An access card hangs from a wire link by this flexible piece, which has to release the card by hand; the datum is the centre of its eyelet, with y up. The eyelet's barrel is 4.25 mm outside, and a press stud with 9.6 mm caps closes the loop, its barrels 3.75 mm on the rear layer and 4.25 mm on the front layer, holding the layers 3 mm apart. The card's slot is 14.4 x 3.2 mm, below a bar 4.2 mm high and 1.8 mm thick, the stud and its cap take up 2.5 mm of that slot besides this piece, a cord stop sits 8 mm above the datum, and the loop may be tugged with 30 N; 500,000 are used a year, next to clothing and in the wet.

Soft PVC sheet bends round the card's bar without a hinge and doesn't mind water. A steel-rule die cuts outline and holes in one stroke.

The slot sets the section. At 13.2 mm wide it leaves 0.6 mm on each side, and at 0.5 mm thick it passes together with the stud. Across the eyelet hole the 30 N tug gives 30/(8.95 x 0.5) = 6.7 MPa.

The top edge stands 7.2 mm above the eyelet, 0.8 mm short of the cord stop, and leaves about 5 mm of sheet above the hole against tearing out. The snap sits 15.1 mm below the eyelet. The fold has a 1.5 mm inside radius, so the layers run 3 mm apart as the snap holds them, and the card's bar swings freely. The front layer runs 12.8 mm past the snap as a tab for the fingers. All four corners are rounded to 2 mm.

CAD program (FreeCAD, mm):

```python
"""Strap."""

import FreeCAD as App
import Part
from FreeCAD import Vector

STRAP_W, STRAP_CORNER, STRAP_TOP, SNAP_AT, FOLD_AT, TAB_L = 13.2, 2, 7.2, 15.1, 34.3, 12.8
STRAP_T, STRAP_GAP = 0.5, 3
FOLD_R = STRAP_GAP / 2
FOLD_Y = FOLD_R + STRAP_T - FOLD_AT
BARREL_R = 2
BRASS_T = 0.25
REAR_BARREL_R = 1.75

half_t = STRAP_T / 2
fold_z = FOLD_R + half_t
tab_z = STRAP_GAP + STRAP_T
tab_end = TAB_L - SNAP_AT


def point(y, z):
    return Vector(-STRAP_W / 2, y, z)


outer_fold = Part.Arc(
    point(FOLD_Y, -half_t), point(-FOLD_AT, fold_z), point(FOLD_Y, tab_z + half_t)
).toShape()
tab = Part.makePolygon([
    point(FOLD_Y, tab_z + half_t),
    point(tab_end, tab_z + half_t),
    point(tab_end, tab_z - half_t),
    point(FOLD_Y, tab_z - half_t),
])
inner_fold = Part.Arc(
    point(FOLD_Y, tab_z - half_t), point(FOLD_Y - FOLD_R, fold_z), point(FOLD_Y, half_t)
).toShape()
front = Part.makePolygon([
    point(FOLD_Y, half_t),
    point(STRAP_TOP, half_t),
    point(STRAP_TOP, -half_t),
    point(FOLD_Y, -half_t),
])
profile = Part.Wire([outer_fold] + tab.Edges + [inner_fold] + front.Edges)
strap = Part.Face(profile).extrude(Vector(STRAP_W, 0, 0))

corners = [
    e for e in strap.Edges
    if isinstance(e.Curve, Part.Line) and abs(e.tangentAt(e.FirstParameter).z) > 0.99
]
strap = strap.makeFillet(STRAP_CORNER, corners)

for y, z, r in ((0, 0, BARREL_R), (-SNAP_AT, 0, REAR_BARREL_R), (-SNAP_AT, STRAP_T + STRAP_GAP, BARREL_R)):
    strap = strap.cut(Part.makeCylinder(r + BRASS_T / 2, STRAP_T, Vector(0, y, z - half_t)))

result = strap
Part.show(result)
```
